This is the top of the tilting cradle in a welding positioner. It carries the turntable's spindle and drive. Datum: the spindle axis, with x along the tilt axis.

- Spindle housing, from above: 100 mm pilot, 124 mm flange, four M6 threads on a 112 mm circle, at 45° to the line between spindle and drive shaft.
- Gearmotor, from below: its shaft is 78.75 mm from the spindle at 169° from +x, with a 36 mm pilot. Its 90 mm square body is centred 18 mm further out on the same line and square to it. Four M6 clearance holes lie on a 104 mm circle at its corners.
- The cradle's ends are at x = −158 and 126 mm, its sides at y = ±76 mm.
- A sheet guard above needs four M4 fixings at x = −107 and 75 mm, y = ±45 mm.
- Loads: 60 N·m overturning at the spindle, 75 N·m drive torque.
- 300 a year.

The gear centres matter most here, and the plate also has to tie the cradle together. I laser-cut it from 6.35 mm S235, 284 by 152 mm, and weld ends and walls beneath it. Welding pulls a plate out of flat, so the precise features come afterwards.

The 100 mm and 36 mm pilot holes are bored in one set-up, which fixes the 78.75 mm centres. Between them stays a bridge of 78.75 − 50 − 18 = 10.75 mm. A 126 mm round on top and a 96 mm square below are each faced 0.5 mm deep, so that spindle and gearmotor stand true to each other.

The gearmotor has plain holes, so its four M6 threads are cut here, in the 5.85 mm left after facing. The spindle housing is threaded itself, so it gets four 6.6 mm clearance holes with screws from below. At 45° to the drive line their heads miss the gearmotor's body. Four M4 threads hold the guard.

The part in build123d (millimetres):

```python
"""Cradle deck."""

from math import cos, radians, sin
from build123d import *

CRADLE_LEFT = -158
CRADLE_RIGHT = 126
CRADLE_Y = 76
DECK_T = 6.35
FACING = 0.5
HOUSING_SPOT = 126
GEARHEAD_SPOT = 96
SPOT_R = 16
HOUSING_D = 100
HOUSING_CIRCLE = 112
MODULE = 1.5
GEAR_TEETH = 84
PINION_TEETH = 21
PINION_ANGLE = 169
CENTRES = MODULE * (GEAR_TEETH + PINION_TEETH) / 2
PINION_X, PINION_Y = CENTRES * cos(radians(PINION_ANGLE)), CENTRES * sin(radians(PINION_ANGLE))
GEARHEAD_OFFSET = 18
GEARHEAD_CIRCLE = 104
GEARHEAD_PILOT = 36
GEARHEAD_TURN = PINION_ANGLE - 180
MOTOR_X, MOTOR_Y = (v * (CENTRES + GEARHEAD_OFFSET) / CENTRES for v in (PINION_X, PINION_Y))
GUARD_LEFT = -99
GUARD_RIGHT = 67
GUARD_TAB = 14
GUARD_SCREW_Y = 45
CLEARANCE = {3: 3.4, 4: 4.5, 5: 5.5, 6: 6.6, 8: 9}
BELOW = (Align.CENTER, Align.CENTER, Align.MAX)


def polar(r, angle):
    return r * cos(radians(angle)), r * sin(radians(angle))


def circle_of(d, count, start=45):
    return [polar(d / 2, start + k * 360 / count) for k in range(count)]


HOUSING_HOLES = circle_of(HOUSING_CIRCLE, 4, 45 + GEARHEAD_TURN)
DECK_MOTOR_HOLES = [(MOTOR_X + x, MOTOR_Y + y) for x, y in circle_of(GEARHEAD_CIRCLE, 4, 45 + GEARHEAD_TURN)]
GUARD_HOLES = [(x, s * GUARD_SCREW_Y) for x in (GUARD_LEFT - GUARD_TAB / 2 - 1, GUARD_RIGHT + GUARD_TAB / 2 + 1) for s in (1, -1)]


def slab(xs, ys, zs):
    """A box between two values on each axis."""
    return Solid.make_box(*(abs(b - a) for a, b in (xs, ys, zs)), Plane((min(xs), min(ys), min(zs))))


with BuildPart() as deck:
    add(slab((CRADLE_LEFT, CRADLE_RIGHT), (-CRADLE_Y, CRADLE_Y), (0, DECK_T)))
    with Locations((0, 0, DECK_T)):
        Cylinder(HOUSING_SPOT / 2, FACING, align=BELOW, mode=Mode.SUBTRACT)
    with BuildSketch():
        with Locations((MOTOR_X, MOTOR_Y)):
            RectangleRounded(GEARHEAD_SPOT, GEARHEAD_SPOT, SPOT_R, rotation=GEARHEAD_TURN)
    extrude(amount=FACING, mode=Mode.SUBTRACT)
    Hole(HOUSING_D / 2)
    chamfer(deck.edges(Select.LAST).filter_by(GeomType.CIRCLE).group_by(Axis.Z)[-1], 0.6)
    with Locations((PINION_X, PINION_Y)):
        Hole(GEARHEAD_PILOT / 2)
    chamfer(deck.edges(Select.LAST).filter_by(GeomType.CIRCLE).group_by(Axis.Z)[0], 0.6)
    with Locations(*HOUSING_HOLES):
        Hole(CLEARANCE[6] / 2)
    with Locations(*DECK_MOTOR_HOLES):
        Hole(6 / 2)
    with Locations(*GUARD_HOLES):
        Hole(4 / 2)

result = deck.part
```
